Please design the upper half of our toy submarine's flooded outer body, x 16.5 to 81 (aft from the bow window; z up from the axis).

- Lower half: meets it at z = 0, with 1.65 mm pilots in 3.6 mm spigots, 0.7 high, at x 19.7 and 77.2, y ±24.
- Sealed hull inside: radius 20.5 to 20.75, to be located by its 1.1 mm groove at x 74.9. Its tower is 14.2 wide, x 33 to 68.2, top z 24.3.
- Coming through the top: a clear dome 17.4 x 9.8 at x 46.2, and a 7.8 mm knob at x 63.1 whose flange (top z 25.5) reaches 6.4 from its axis.
- Bow dome: held by one 2 mm screw at z 17.5, where its seat faces aft at x 13.5.
- Tail: skirt radius 22; two lugs, radius 22.75, x 77.8 to 79.4, 30° to 45° either side of the top, turning 19°. They pull with 47 N over 9.2 mm of arc. A sprung nose needs a detent.

Fresh water; trapped air must escape. 100,000 a year.

The half is a thin barrel with many openings, and at 100,000 a year it is injection moulded in ABS, drawn upward, with a slide for the bow screw's post.

The barrel is 1.1 to 1.4 mm thick, since water stands on both sides; it thins to 0.9 mm under the blind portholes to about 0.75 mm at the upper edge of the flank slots, and to 0.4 mm at the foot of their aft edge, where the wall tapers. The two collars are 2.4 mm thick: the stern one has to hold the lug grooves and still keeps 0.95 mm over them. The lugs press on its lip with 47 / (9.2 x 0.65) = 8 MPa. The wall over the grooves is loaded harder, as the pull acts 0.9 mm inside its middle: 6 x 47 x 0.9 / (9.2 x 0.95²) = 31 MPa in bending and 5 MPa in tension, 36 MPa in all if the collar beside the lugs gives no help. ABS yields at about 40 MPa, so it holds, but with little to spare. A small hump in the pocket catches the tail's nose.

A raised deck clears the tower: its ceiling is at z 24.6, 0.3 mm over the lid. The dome's opening leaves about 0.25 mm all round and the knob's 0.3 mm. Slots in the deck let air out, and a slot of 18 x 3.3 mm in each flank lets water through.

Two inner ribs cradle the hull; the aft one sits in its groove. Four ears take the screws, with recesses for the lower half's spigots.

The part in CadQuery (millimetres):

```python
"""Upper shell."""

import math
import cadquery as cq

PORT, STARBOARD = -1, 1
SIDES = (PORT, STARBOARD)
DRAFT = 1
BORE_DRAFT = 0.6
SHUT_OFF = 3
WALL = 1.2
PILOT, SCREW_HOLE, BOSS_D = 1.6, 2.2, 4.4  # for thread-forming screws of 2 mm
SHELL_R, SHELL_IN, PANEL_R, COLLAR_R = 22.5, 21.4, 22.8, 23.8
SHELL_FRONT, BOW_COLLAR_END, PANEL_END, STERN_COLLAR, SHELL_END = 16.5, 23.7, 66.6, 73.4, 81
EAR_X, EAR_Y, EAR_LENGTH, EAR_OUT, EAR_H, EAR_SEAT = (19.7, 77.2), 24, 6, 27, 7.2, 2
RIB_X = (22.6, 74.9)  # the ribs that cradle the hull; the aft one also locates it lengthwise
PASSAGE_HALF = (6.2, 5)  # water and air pass the ribs at top and bottom
BOW_SCREW_R, POST_FRONT, POST_END = 17.5, 13.5, 19
DECK_FOOT, DECK_HALF, DECK_END, DECK_CORNER, DECK_LEAN = 18, 10.3, 71.6, 7, 15
DECK_Z, DECK_STEP, PLATFORM_Z, PLINTH_Z = 25.8, 48.8, 26.8, 27.4
TOP_DOME_X = 46.2
TOP_DOME_LENGTH = 17.4
TOP_DOME_WIDTH = 9.8
KNOB_X = 63.1
KNOB_D = 7.8
KNOB_TURN = 35
VENT_X, VENT_SILL, VENT_TOP, VENT_BACK, VENT_LEAN = (39.6, 61.2), 4.3, 10.4, 20.55, 3  # a recess, with a slot in its back
SLOT_END, SLOT_TOP, SILL_FALL, VENT_PAD_R = 57.6, 7.6, 1.1, 21
PORTHOLE, PORTHOLE_SILL, PORTHOLE_DEEP = ((25.3, 20.3), (30.6, 18.5), (36.2, 18.5)), 2.3, 0.5  # its upper edge, seen from above
LENGTH = 106
LOCK_TURN, SKIRT_R, SKIRT_EDGE, LOCK_PLAY = 19, (20.95, 22), 13.4, 0.1  # bayonet: a skirt above and below centres the tail
LUG_X, LUG_R = (77.8, 79.4), 22.75  # four lugs share a pull of 90 N; two of them lock in this half
LUG_AT = ((-45, -30), (30, 45))  # degrees
DETENT_Y, DETENT_H, DETENT_LIFT, DETENT_FLANK = 4.5, 0.7, 0.5, 40  # the two let go at about 80 N mm, with 1.1% of strain
HULL_FRONT = 21
HULL_END = 82.5
HULL_R = (20.5, 20.75)


def sin(degrees):
    return math.sin(math.radians(degrees))


def cos(degrees):
    return math.cos(math.radians(degrees))


def tan(degrees):
    return math.tan(math.radians(degrees))


def hull_r(x):
    return HULL_R[0] + (HULL_R[1] - HULL_R[0]) * (x - HULL_FRONT) / (HULL_END - HULL_FRONT)


def outline(*points):
    """A closed sketch through the points; a third number rounds that corner."""
    if sum(a[0] * b[1] - b[0] * a[1] for a, b in zip(points, points[1:] + points[:1])) < 0:
        points = points[::-1]
    sketch = cq.Sketch().polygon([p[:2] for p in points + points[:1]])
    for p in points:
        if len(p) > 2:
            corner = cq.selectors.NearestToPointSelector((p[0], p[1], 0))
            sketch = sketch.reset().vertices(corner).fillet(p[2])
    return sketch.reset()


def rectangle(x0, x1, y0, y1, r=0):
    return outline(*[(x, y, r) if r else (x, y) for x, y in ((x0, y0), (x1, y0), (x1, y1), (x0, y1))])


def turned(*points, angle=360):
    """An outline of (x, radius) revolved about X; half a turn gives the upper half."""
    return cq.Workplane("XY").placeSketch(outline(*points)).revolve(angle, (0, 0, 0), (1, 0, 0))


def raised(sketch, start, end, draft=0, plane="XY"):
    """The sketch extruded from one level of the plane to another, narrowing by the draft."""
    return cq.Workplane(plane).workplane(offset=start).placeSketch(sketch).extrude(end - start, taper=draft)


def block(x0, x1, y0, y1, z0, z1, draft=0, r=0):
    return raised(rectangle(x0, x1, y0, y1, r), z0, z1, draft)


def peg(d, a, b, draft=0):
    """A round from point a to point b, d across at a and narrowing by the draft."""
    start = cq.Vector(*a)
    way = cq.Vector(*b) - start
    if draft:
        solid = cq.Solid.makeCone(d / 2, d / 2 - way.Length * tan(draft), way.Length, start, way)
    else:
        solid = cq.Solid.makeCylinder(d / 2, way.Length, start, way)
    return cq.Workplane(obj=solid)


def shell_half():
    """Barrel, collars and ears."""
    half = turned(
        (SHELL_FRONT, 0), (SHELL_FRONT, SHELL_IN), (SHELL_FRONT + 0.2, COLLAR_R, 0.5),
        (BOW_COLLAR_END - 0.2, COLLAR_R, 0.5), (BOW_COLLAR_END, SHELL_R),
        (STERN_COLLAR, SHELL_R), (STERN_COLLAR + 0.2, COLLAR_R, 0.5),
        (SHELL_END - 0.2, COLLAR_R, 0.5), (SHELL_END, SHELL_IN), (SHELL_END, 0),
        angle=180,
    )
    for x in EAR_X:
        for side in SIDES:
            ear = block(x - EAR_LENGTH / 2, x + EAR_LENGTH / 2, side * 19, side * EAR_OUT, 0, EAR_H, DRAFT, 0.9)
            half = half.union(ear.faces(">Z").edges().fillet(0.4))
    return half


def shell_fittings():
    """Inside: two ribs for the hull, and the post of a bow screw."""
    pilot_hole = turned(  # with a lead-in at its mouth
        (POST_FRONT - 0.2, 0), (POST_FRONT - 0.2, PILOT / 2 + 0.25), (POST_FRONT, PILOT / 2 + 0.25),
        (POST_FRONT + 0.3, PILOT / 2), (POST_END + 1, PILOT / 2), (POST_END + 1, 0),
    ).translate((0, 0, BOW_SCREW_R))
    fittings = (
        peg(BOSS_D, (POST_FRONT, 0, BOW_SCREW_R), (POST_END - 0.2, 0, BOW_SCREW_R))
        .union(block(SHELL_FRONT + 0.3, POST_END + 0.03, -BOSS_D / 2 - 0.1, BOSS_D / 2 + 0.1, SHELL_IN + 0.6, BOW_SCREW_R, DRAFT))
        .cut(pilot_hole)
    )
    for x, half in zip(RIB_X, PASSAGE_HALF):
        rib = turned(
            (x - 0.8, SHELL_IN + 0.4), (x - 0.5, hull_r(x) + 0.1), (x + 0.5, hull_r(x) + 0.1), (x + 0.8, SHELL_IN + 0.4),
            angle=180,
        )
        fittings = fittings.union(rib.cut(block(x - 1, x + 1, -half, half, -1, 30)))
    return fittings


def lug_ends(angles):
    """Both ends of a lug across the craft, as it lies in the upper half; the tail locks toward +Y."""
    return [(SKIRT_R[1] + LUG_R) / 2 * sin(angle) for angle in angles]


def opened(y):
    """Where an upright face of a lug lies when the tail is turned open: at the skirt, and at the lug's tip."""
    return [r * sin(math.degrees(math.asin(y / r)) - LOCK_TURN) for r in (SKIRT_R[1], LUG_R)]


def bayonet_pocket():
    """Room for a skirt of the tail, the grooves for its lugs, and the gaps in the lip that let the lugs out."""
    front, lip, aft = LUG_X[0] - DETENT_H - 0.2, LUG_X[1] + LOCK_PLAY, SHELL_END + 2
    edge = math.sqrt(SKIRT_R[1] ** 2 - SKIRT_EDGE ** 2)

    def room(r, plan):
        return peg(2 * (r + LOCK_PLAY), (70, 0, 0), (90, 0, 0)).intersect(raised(plan, 2, 30))

    pocket = room(SKIRT_R[1], rectangle(front, aft, -SHELL_R, edge + 0.4))
    for first, last in map(lug_ends, LUG_AT):
        free, gap, end, ahead = min(opened(first)) - 0.02, max(opened(last)) + 0.25, last + 0.02, LUG_X[0] - 0.4
        pocket = pocket.union(room(LUG_R, outline((ahead, free), (aft, free), (aft, gap), (lip, gap), (lip, end), (ahead, end))))
    y = opened(-edge)[0]  # the edge of the open skirt
    return pocket.intersect(
        block(70, 90, 0, 50, -10, 30)
        .rotate((0, 0, 0), (1, 0, 0), -SHUT_OFF)
        .translate((0, y - 0.15, math.sqrt(SKIRT_R[1] ** 2 - y * y)))
    )


def detent_hump():
    """On the shoulder of the pocket: the nose of the tail's finger clicks in behind it."""
    foot, crest = LUG_X[0] - DETENT_H - 0.2, LUG_X[0] - DETENT_H + DETENT_LIFT
    y = DETENT_Y - 0.12 - DETENT_LIFT / tan(DETENT_FLANK)
    behind, before = y + (crest - foot) / tan(DETENT_FLANK), y - 0.2 - (crest - foot) / tan(30)
    plan = outline((foot - 0.6, before), (foot, before), (crest, y - 0.2), (crest, y), (foot, behind), (foot - 0.6, behind))
    return raised(plan, SKIRT_R[0] + 0.05, SKIRT_R[1] + 0.5)


def deck(wall=0.0):
    """The raised deck with its ramp and its rear platform; with a wall, the room under it."""
    half, end, corner, ramp = DECK_HALF - wall, DECK_END - wall, DECK_CORNER - wall, BOW_COLLAR_END + wall / 2
    sides = raised(outline((20, -half), (end, -half, corner), (end, half, corner), (20, half)), DECK_FOOT, PLATFORM_Z + 1, DECK_LEAN)
    fore = sides.intersect(block(0, DECK_STEP + 6, -20, 20, 0, DECK_Z - wall)).intersect(
        turned((ramp, 0), (ramp, SHELL_R - wall + 0.1), (ramp + 15, SHELL_R - wall + 8.1), (90, 31), (90, 0))
    )
    step = DECK_STEP + wall / 2
    profile = outline((step - 1, 0), (step - 1, DECK_Z - wall - 1), (step + 1, PLATFORM_Z - wall), (90, PLATFORM_Z - wall), (90, 0))
    platform = sides.intersect(raised(profile, -20, 20, plane="XZ"))
    if not wall:
        fore = (
            fore.edges()
            .filter(lambda e: e.BoundingBox().zmin > DECK_Z - 0.01 and e.BoundingBox().xmax < 35)
            .fillet(3)
        )
        fore = (
            fore.edges()
            .filter(lambda e: e.BoundingBox().zmin > 19.5 and abs(e.Center().y) > 7 and e.Center().x < DECK_STEP)
            .fillet(0.6)
        )
        platform = platform.faces(">Z").edges().filter(lambda e: e.Center().x > step + 2).fillet(0.6)
    return platform.union(fore)


def vent_back(z):
    return VENT_BACK - (z - VENT_SILL) * tan(VENT_LEAN)


def vent(side):
    """A flank vent: its sill falls inward, and its rear wall slopes out from the end of the slot to the skin."""
    x0, x1 = VENT_X
    sections = []
    for z, end, land in ((VENT_SILL, SLOT_END, 0.4), (SLOT_TOP, SLOT_END + 0.2, 0.3), (VENT_TOP, x1 - 0.4, 0.02)):
        back, draft = vent_back(z), (z - VENT_SILL) * tan(VENT_LEAN)
        skin = max(math.sqrt(PANEL_R ** 2 - z ** 2) - 0.2, back + 2 * land)
        plan = ((x0 - draft, back), (end, back), (end + 0.1, back + land), (x1 + draft, skin), (x1 + draft + 0.2, 24), (x0 - draft, 24))
        sections.append(cq.Wire.makePolygon([cq.Vector(x, side * y, z) for x, y in plan], close=True))
    recess = cq.Workplane(obj=cq.Solid.makeLoft(sections, True))
    fall = ((VENT_BACK, VENT_SILL), (VENT_BACK + SILL_FALL, VENT_SILL), (vent_back(VENT_SILL - SILL_FALL), VENT_SILL - SILL_FALL))
    return recess.union(raised(outline(*[(side * y, z) for y, z in fall]), x0, SLOT_END, plane="YZ"))


def vent_slot(side):
    """The opening in the back of a vent."""
    section = outline((side * 18, VENT_SILL), (side * VENT_BACK, VENT_SILL), (side * vent_back(SLOT_TOP), SLOT_TOP), (side * 18, SLOT_TOP))
    return raised(section, 0, 90, plane="YZ").intersect(block(VENT_X[0], SLOT_END, side * 17, side * 22, VENT_SILL, SLOT_TOP, DRAFT))


def vent_pad(side):
    """Round each vent the wall is thickened nearly to the hull."""
    x0, x1 = VENT_X[0] - 1.2, VENT_X[1] + 0.6
    ring = turned((x0 - 0.8, SHELL_IN + 0.4), (x0, VENT_PAD_R), (x1, VENT_PAD_R), (x1 + 0.8, SHELL_IN + 0.4))
    return ring.intersect(block(0, 90, side * 18.4, side * 30, 2.2, 30, DRAFT))


def upper_bore():
    """It runs a trace wider toward the stern"""
    return turned((0, 0), (0, SHELL_IN), (LENGTH, SHELL_IN + 0.03), (LENGTH, 0))


def knob_room():
    """Under the platform: play over the knob's flange."""
    return raised(outline((KNOB_X - 6.8, -5.2, 2), (KNOB_X + 5, -5.2, 4.9), (KNOB_X + 5, 5.2, 4.9), (KNOB_X - 6.8, 5.2, 2)), DECK_Z - 2, PLATFORM_Z - WALL + 0.25)


def arc_slot(x, y, middle, width):
    """A slot across the deck, along the arc from (x, -y) through (middle, 0) to (x, y)."""
    r, sag = width / 2, x - middle
    bend = (y * y + sag * sag) / (2 * sag)
    dx, dy = r * (x - middle - bend) / bend, r * y / bend
    return (
        cq.Workplane("XY", origin=(0, 0, DECK_Z - 2.6))
        .moveTo(x + dx, -y - dy)
        .threePointArc((middle - r, 0), (x + dx, y + dy))
        .threePointArc((x + dy, y - dx), (x - dx, y - dy))
        .threePointArc((middle + r, 0), (x - dx, -y + dy))
        .threePointArc((x + dy, -y + dx), (x + dx, -y - dy))
        .close()
        .extrude(4)
    )


def deck_openings():
    """Through the deck: the top dome, the knob, and the slots that let the air out."""
    openings = (
        cq.Workplane("XY", origin=(TOP_DOME_X, 0, DECK_Z - 2))
        .slot2D(TOP_DOME_LENGTH + 0.5, TOP_DOME_WIDTH + 0.5)
        .extrude(PLINTH_Z + 1 - (DECK_Z - 2), taper=DRAFT)
        .union(peg(KNOB_D + 0.6, (KNOB_X, 0, DECK_Z - 2), (KNOB_X, 0, PLATFORM_Z + 1)))
        .union(knob_room())
        .union(arc_slot(32.1, 4.4, 31.4, 1.4))
        .union(arc_slot(56.7, 3.3, 57.5, 1.1))
    )
    for side in SIDES:
        openings = openings.union(
            cq.Workplane("XY", origin=((DECK_END + STERN_COLLAR) / 2 - 0.7, side * 3.8, 20)).slot2D(3.6, 1.4, 90).extrude(4)
        )
    return openings


shell = (
    shell_half()
    .union(turned((BOW_COLLAR_END - 1, 0), (BOW_COLLAR_END - 1, PANEL_R), (PANEL_END - 0.1, PANEL_R), (PANEL_END + 0.1, SHELL_R - 0.3), (PANEL_END + 0.1, 0), angle=180))
    .cut(turned((PANEL_END + 0.05, SHELL_R + 0.1), (PANEL_END + 0.15, SHELL_R - 0.12), (PANEL_END + 0.5, SHELL_R - 0.12), (PANEL_END + 0.7, SHELL_R + 0.1)))  # seam behind the panel
    .union(deck())
    .union(block(DECK_END - 4, STERN_COLLAR + 1.4, -1.8, 1.8, SHELL_IN + 0.2, PLATFORM_Z - 0.2, DRAFT, 0.8))  # rib from the deck to the collar
)
for side in SIDES:  # pips at the two places of the knob
    pip = (KNOB_X - (KNOB_D / 2 + 1) * cos(KNOB_TURN), side * (KNOB_D / 2 + 1) * sin(KNOB_TURN), PLATFORM_Z - 0.1)
    shell = shell.union(cq.Workplane("XY").sphere(0.5).translate(pip))
shell = shell.union(
    cq.Workplane("XY", origin=(TOP_DOME_X, 0, DECK_Z - 0.3))
    .slot2D(TOP_DOME_LENGTH + 5.4, TOP_DOME_WIDTH + 4.6)
    .extrude(PLINTH_Z - (DECK_Z - 0.3), taper=32)
)
for angle in (0, LOCK_TURN):  # pips at the locked and the open place of the tail
    shell = shell.union(
        cq.Workplane("XY").sphere(0.7).translate((SHELL_END - 1.6, 0, COLLAR_R - 0.3)).rotate((0, 0, 0), (1, 0, 0), angle)
    )
shell = shell.cut(upper_bore()).cut(deck(WALL)).cut(deck_openings())
for side in SIDES:
    shell = shell.union(vent_pad(side))
for side in SIDES:
    shell = shell.cut(vent(side)).cut(vent_slot(side))
    shell = shell.cut(raised(outline((side * 14.2, 17.3), (side * 14.4, 20), (side * 17, 20), (side * 17, 17.5)), BOW_COLLAR_END + 0.2, STERN_COLLAR - 0.2, plane="YZ"))  # panel line
    recess = raised(outline(*[(x, side * y) for x, y in PORTHOLE], (PORTHOLE[2][0] + 0.5, side * 25), (PORTHOLE[0][0] - 0.5, side * 25)), 15, PORTHOLE_SILL, DRAFT)
    shell = shell.cut(recess.cut(peg(2 * (PANEL_R - PORTHOLE_DEEP), (0, 0, 0), (90, 0, 0))))  # blind porthole
    for x in EAR_X:
        shell = (
            shell.cut(peg(4.1, (x, side * EAR_Y, EAR_H + 3), (x, side * EAR_Y, EAR_SEAT), BORE_DRAFT))
            .cut(peg(SCREW_HOLE, (x, side * EAR_Y, 0), (x, side * EAR_Y, EAR_SEAT)))
            .cut(peg(3.7, (x, side * EAR_Y, 0), (x, side * EAR_Y, 0.8), 8))  # takes the spigot of the lower ear
        )
shell = shell.union(shell_fittings()).cut(bayonet_pocket()).union(detent_hump())

result = shell
```
